A robot arm has to be bolted on and off a column without disturbing the column's own eight M12 cap screws, and this part comes between them. All positions are on one Ø212 circle. The column, Ø250 with a Ø170 bore, has eight Ø13.5 holes from 22.5° in steps of 45°, and 8 mm dowels standing 10 mm proud at 0° and 180°. The arm's flat Ø239 foot has four Ø13.5 holes from 45°, whose M12 screws reach 18 mm below it, and dowel seats at 90° (hole) and 270° (slot). A braking stop tips the arm with about 2130 N·m, an estimate. It stands in the open and is wiped wet; 150 a year.

Both screw patterns share one circle, so I interleave them: sixteen places at 22.5° are 41 mm apart, enough for heads and threads side by side. The column's screws sit in Ø20 pockets 12.5 mm deep, which sink their 12 mm heads below the face so that the arm lies flat.

The plate is 20 mm thick. The arm's screws engage 18 mm of M12 thread. Even if one screw took the whole pull of a stop, 226 mm from the foot's far edge, that would be 2130 / 0.226 = 9.4 kN, or about 28 MPa of thread shear. That suits 6061-T6, milled from plate.

Underneath, a reamed hole fits one column dowel and a slot of 8.04 × 11 mm the other, so scatter in their distance can't bind. Two reamed holes on top take the arm's dowels. The outline is a Ø330 disc with a rounded tongue on one side, its edges broken by 0.4 mm.

The part in CadQuery (millimetres):

```python
"""Mounting plate."""

import math
import cadquery as cq

FIT = 0.04
EDGE_BREAK = 0.4
CLEAR = {12: 13.5}
BOLT_CIRCLE = 212
DOWEL = 8
DOWEL_SLOT_W = DOWEL + FIT
DOWEL_SLOT_LENGTH = DOWEL + 3
PLATE_D = 330
PLATE_T = 20
TONGUE = (205, 210, 40)  # tongue: reach, angle, radius


def polar(r, angle, center=(0, 0)):
    return (center[0] + r * math.cos(math.radians(angle)), center[1] + r * math.sin(math.radians(angle)))


reach, angle, r = TONGUE
big = PLATE_D / 2
spread = math.degrees(math.acos((big - r) / reach))
tip = polar(reach, angle)

plate = (
    cq.Workplane("XY")
    .moveTo(*polar(big, angle + spread))
    .threePointArc(polar(-big, angle), polar(big, angle - spread))
    .lineTo(*polar(r, angle - spread, tip))
    .threePointArc(polar(r, angle, tip), polar(r, angle + spread, tip))
    .close()
    .extrude(PLATE_T)
    .faces("|Z").edges().chamfer(EDGE_BREAK)
)

# screws and their heads, tapped holes for the arm, dowels
plate = (
    plate.faces(">Z").workplane(origin=(0, 0, 0))
    .polarArray(BOLT_CIRCLE / 2, 22.5, 360, 8)
    .cboreHole(CLEAR[12], 20, 12.5)
)
plate = (
    plate.faces(">Z").workplane(origin=(0, 0, 0))
    .polarArray(BOLT_CIRCLE / 2, 45, 360, 4)
    .hole(12)
)
plate = (
    plate.faces(">Z").workplane(origin=(0, 0, 0))
    .polarArray(BOLT_CIRCLE / 2, 90, 360, 2)
    .hole(DOWEL, 10)
)

# The hole and the slot in the plate's underside, for the column's dowels.
seat_depth = 10.5
seat_hole = cq.Workplane("XY").center(BOLT_CIRCLE / 2, 0).circle(DOWEL / 2).extrude(seat_depth)
seat_slot = (
    cq.Workplane("XY").center(-BOLT_CIRCLE / 2, 0)
    .slot2D(DOWEL_SLOT_LENGTH, DOWEL_SLOT_W)
    .extrude(seat_depth)
)

result = plate.cut(seat_hole).cut(seat_slot)
```
